- Carries a brushless motor on a drone's plastic firewall, so that the motor can come off from the front.
- Datum: the motor's axis; up is positive; mm.
- Motor: base 28 diameter, four M3 threads 5.2 deep at (±9.5, 0) and (0, ±8), with M3 x 6 screws from behind. A shaft clip of 5.6 diameter in the middle must stay clear.
- Firewall: a cup 46 across, with four pilot holes for 2.2 tapping screws at radius 19, on the diagonals.
- A square sleeve of 8, centred 18 below the axis, comes forward through this part with the motor's wires.
- Loads: 13 N thrust, 0.18 N m torque, motor heat. Outdoors, dry.
- Quantity: 4,000 a year.

The motor's screws enter from behind, where the closed firewall would hide them. A separate plate is screwed to the motor on the bench first, then fixed from the front. Its outer screws, at radius 19, stand clear of the 28 mm motor.

Aluminium 5052-H32 sheet, 1.52 mm thick, is stiff, spreads the motor's heat and leaves 4.5 mm of each M3 screw in the 5.2 mm thread. The thrust is small: each outer screw's 3.3 N acts over the 14 mm to the nearest motor screw, and 46 N mm on a strip 10 mm wide gives about 12 MPa, where the sheet yields at about 190 MPa.

The outline is a 46 mm disc, to match the firewall. A 7 mm hole clears the shaft clip. The notch for the wire sleeve is open at the rim and leaves 0.2 mm around it, so the sleeve also sets the plate's angle. All of it is flat laser work, then tumbled to take off burrs and anodised black.

CAD program (CadQuery, mm):

```python
"""Motor plate."""

import math
import cadquery as cq

MOTOR_HOLES = [(9.5, 0), (-9.5, 0), (0, 8), (0, -8)]  # M3 on the standard 16 x 19 pattern
MOUNT_D = 46
MOUNT_SCREW_R = 19
PLATE_THICK = 1.52
MOUNT_SCREWS = (45, 135, 225, 315)  # degrees
PHASE_R = 18
SLEEVE = 8


def polar(radius, degrees):
    return radius * math.cos(math.radians(degrees)), radius * math.sin(math.radians(degrees))


plate = (
    cq.Workplane("XY")
    .circle(MOUNT_D / 2)
    .circle(3.5)  # room for the shaft's clip
    .pushPoints(MOTOR_HOLES)
    .circle(1.7)
    .pushPoints([polar(MOUNT_SCREW_R, angle) for angle in MOUNT_SCREWS])
    .circle(1.3)
    .extrude(PLATE_THICK)
)

# notch for the firewall's sleeve
notch = (
    cq.Workplane("XY")
    .box(SLEEVE + 0.4, 2 * SLEEVE + 0.4, PLATE_THICK, centered=(True, True, False))
    .edges("|Z")
    .fillet(1)
    .translate((0, -PHASE_R - SLEEVE / 2, 0))
)

result = plate.cut(notch)
```
